The hose arm on our cleaning robot has to stand clear of the covers. This piece carries it there and turns with it.

It sits on a 20 mm upright spindle. Its foot, z = 0, rests on a steel sleeve 25 mm outside, with 0.3 mm chamfers. The underside of the arm, a 45 mm square tube, is at z = 49. A nut above the arm clamps the stack with 5 kN. Inside the tube, a 32 mm ring backs its walls.

The hose bends the joint under the arm with 23 N m, and the arm must not rock there. On the way up the piece passes through slots 78 mm wide in the covers. It stands in rain and wash water. We build 150 a year.

To keep the arm from rocking, the clamped face must stay closed under 23 N m. The nut's force comes down through the 32 mm ring in the tube, so only the face under that ring counts. For a ring face 32 mm outside and 20 mm inside, that takes 23 / 0.0056 = 4.1 kN, and the nut gives 5 kN. The top is 44 mm across, almost the full width of the tube, to hold up the tube's wall around the ring as well.

The rest can be slimmer. The body is 32 mm and widens over a 6 mm cone to a head 8 mm thick, well inside the 78 mm slots. The foot is the tightest spot: with the chamfers taken off, about 120 mm² touches the sleeve, and 5 kN makes 42 MPa. Bending can about double that, which 6061-T6 still bears.

It is turned from the small end, parted off and anodised. The bore of 20.05 mm slides on the spindle with little play.

CAD program (build123d, mm):

```python
"""Arm hub."""

from functools import cache
from build123d import *

EDGE = 0.5  # lead-in on turned edges
BIG = (20, 42, 12)
SLEEVE_L = 14
HUB_AT = 2 * (BIG[2] + SLEEVE_L)
FRAME_T = 5
FRAME_TOP = 242
BRIDGE_TOP = FRAME_TOP - FRAME_T
ARM_Z = 338
ARM_HUB_D = 44
CRUSH_D = 32


def section(*points, edge=EDGE):
    """The half section of a round piece through points (diameter, z), anticlockwise; outer corners are chamfered by edge, or by a third number."""
    corners, shape = [Vector(p[0] / 2, 0, p[1]) for p in points], []
    for before, here, after, point in zip(corners[-1:] + corners, corners, corners[1:] + corners[:1], points):
        a, b = (here - before).normalized(), (after - here).normalized()
        size = point[2] if len(point) > 2 else edge
        shape += [here - a * size, here + b * size] if size and here.X and a.cross(b).Y < -0.9 else [here]
    return Face(Wire.make_polygon(shape))


ARM_HUB_L = ARM_Z - BRIDGE_TOP - HUB_AT


@cache
def make_arm_hub():
    with BuildPart() as hub:
        revolve(section((BIG[0] + 0.05, 0), (CRUSH_D, 0), (CRUSH_D, ARM_HUB_L - 14), (ARM_HUB_D, ARM_HUB_L - 8), (ARM_HUB_D, ARM_HUB_L), (BIG[0] + 0.05, ARM_HUB_L)), Axis.Z)
    return hub.part


result = make_arm_hub()
```
